- Lets the user read a small voltmeter through the lid of a floating robot, and keeps water out.
- Datum: centre of a 9 x 17 opening in the lid's flat top.
- Four M2 screws at (±7, ±11.5), each with a seal under its head, and each through a stop ring 4 across and 1 high.
- Under it, a sponge gasket 1.5 thick is squeezed to 1 at 0.12 MPa; it needs at least 2 mm of width on both sides of the rings.
- Sun, rain, brief immersion to 1 m.
- Ten a year.

A clear flat pane is all the display needs. I cut it from 3 mm acrylic, which stays clear in sunlight, and laser cutting gives outline and holes in one pass.

The gasket sets the size. With 2 mm of sponge outside the stop rings the pane comes to 22 x 31, and its 2.4 holes keep 2.8 mm of acrylic to the edge. The corners are R2.

Thickness follows from the gasket's push between the screws. A side strip 6.5 wide carries 0.12 × 6.5 = 0.8 N/mm over 23 mm, which bends it to about 5 MPa. That is low enough for acrylic under lasting load, and the pane stays flat on its seal.

CAD program (OpenSCAD, mm):

```openscad
// Window. Its underside lies on z = 0, which is 1 above the lid's top.

$fn = 96;

clear_m2 = 2.4;  // clearance hole, ISO 273 medium
window_w = 22;
window_l = 31;
window_t = 3;
window_pitch = [14, 23];
radius = 2;

module corners(x, y) {
    for (sx = [-1, 1], sy = [-1, 1])
        translate([sx * x, sy * y])
            children();
}

linear_extrude(height = window_t)
    difference() {
        offset(r = radius)
            square([window_w - 2 * radius, window_l - 2 * radius], center = true);
        corners(window_pitch[0] / 2, window_pitch[1] / 2)
            circle(d = clear_m2);
    }
```
